- Purpose: holds a drone's rotor motor on top of its arm, a carbon tube of 45 mm.
- Datum: where tube axis (x) and rotor axis (z, up) cross. The tube ends at x = 30 and has a 5.1 mm hole in its top wall at x = 0.
- Motor: flat foot at z = 30, with M5 threads at (±20, ±31) and two sockets, 4.1 mm wide and 2.8 mm deep, at (0, ±34).
- Under the tube lies a matching clamp half with 4.5 mm holes at (±7.5, ±28). Its faces end 1 mm below the tube's axis.
- Loads: 250 N of lift and 18 N m about the rotor axis, with vibration.
- The motor must come off without loosening the grip on the tube.
- Rain, fertiliser and spray chemicals; bare aluminium on carbon would corrode.
- 80,000 a year.

The brief asks for two separate joints, so the mount has two sets of screws. Four M4 threads near the tube take the clamp, and four hollow posts further out take M5 screws up into the motor.

Die-cast A380 gives shell, posts and ribs in one shot. The holes are cored and only the M4 threads are cut. Powder coat covers the tube's seat as well and keeps the metal off the carbon.

The half shell is 3.5 mm thick and 56 mm long, just short of the tube's end. Its faces stop 1 mm above the axis, so the clamp closes on the tube before the halves meet. A 5 mm pip in the seat enters the tube's hole and keeps the mount from turning or sliding.

Two 4 mm pips on top centre the motor and take its torque: 18 N m over 68 mm is 265 N each, or 21 MPa in shear. Thin ribs tie the 12 mm posts into a frame.

The model, in CadQuery:

```python
"""Motor mount. The motor is screwed hard to its four posts; the clamp has screws of its own."""

import cadquery as cq

DRAFT = 1.0
CORE_DRAFT = 2.0
CLEAR = {3: 3.4, 4: 4.5, 5: 5.5, 6: 6.6, 8: 8.2}
TUBE_D = 45
PIP_D = 5  # keys the motor mount to the tube
MOUNT_L, MOUNT_W, MOUNT_SHELL, MOUNT_GAP, MOUNT_FLANGE, MOUNT_H = 56, 76, 3.5, 1.0, 5, 30
MOUNT_SCREWS = [(x, y) for x in (-20, 20) for y in (-31, 31)]
CLAMP_SCREWS, CLAMP_LUG = [(x, y) for x in (-7.5, 7.5) for y in (-28, 28)], (10, 66, 15)  # 1.2 N m each
PILOTS, PILOT_PIP = [(0, -34), (0, 34)], (4, 2.5)  # centre the motor and take its torque


def level(z):
    return cq.Workplane("XY", origin=(0, 0, z))


def panels(w, h, r, spots=((0, 0),)):
    """Sketch of rectangles with rounded corners."""
    return cq.Sketch().push(spots).rect(w, h).reset().vertices().fillet(r).reset()


def clamp_half(length):
    """Half of the tube clamp, above the tube's axis: a shell with four tall lugs close to the tube."""
    shell = cq.Workplane("YZ").circle(TUBE_D / 2 + MOUNT_SHELL).extrude(MOUNT_L, both=True)
    lugs = (
        level(MOUNT_GAP)
        .placeSketch(panels(*CLAMP_LUG[:2], 1.5, [(x, 0) for x, y in CLAMP_SCREWS[::2]]))
        .extrude(CLAMP_LUG[2], taper=CORE_DRAFT)
    )
    return (
        level(MOUNT_GAP)
        .placeSketch(panels(length, MOUNT_W, 7))
        .extrude(MOUNT_H, taper=CORE_DRAFT)
        .intersect(shell)
        .union(lugs)
    )


machined = True

x, y = MOUNT_SCREWS[-1]
post_h = MOUNT_H - MOUNT_FLANGE

flange = (
    level(MOUNT_GAP)
    .placeSketch(panels(MOUNT_L, MOUNT_W, 7))
    .extrude(MOUNT_FLANGE - MOUNT_GAP, taper=CORE_DRAFT)
)
posts = level(MOUNT_FLANGE).pushPoints(MOUNT_SCREWS).circle(12 / 2).extrude(post_h, taper=DRAFT)
side_ribs = level(MOUNT_FLANGE).pushPoints([(-x, 0), (x, 0)]).rect(4, 2 * y - 8).extrude(post_h - 1, taper=1.5)
end_ribs = level(MOUNT_FLANGE).pushPoints([(0, -y), (0, y)]).rect(2 * x - 8, 3.6).extrude(post_h - 1, taper=1.5)
pilots = level(MOUNT_FLANGE).pushPoints(PILOTS).circle(7 / 2).extrude(post_h, taper=DRAFT)
pilot_pips = level(MOUNT_H).pushPoints(PILOTS).circle(PILOT_PIP[0] / 2).extrude(PILOT_PIP[1], taper=CORE_DRAFT)

screw_holes = (
    level(MOUNT_GAP).pushPoints(MOUNT_SCREWS).circle(CLEAR[5] / 2).extrude(MOUNT_H - MOUNT_GAP, taper=-1.5)
)
tube = cq.Workplane("YZ").circle(TUBE_D / 2).extrude(MOUNT_L, both=True)
tube_pip = cq.Workplane("YX", origin=(0, 0, TUBE_D / 2 + 0.5)).circle(PIP_D / 2).extrude(2.5, taper=5)
clamp_holes = (
    level(MOUNT_GAP)
    .pushPoints(CLAMP_SCREWS)
    .circle((4 if machined else 3) / 2)
    .extrude(10, taper=0 if machined else 1.5)
)

result = (
    clamp_half(MOUNT_L)
    .union(flange)
    .union(posts)
    .union(side_ribs)
    .union(end_ribs)
    .union(pilots)
    .union(pilot_pips)
    .cut(screw_holes)
    .cut(tube)
    .union(tube_pip)
    .cut(clamp_holes)
)
```
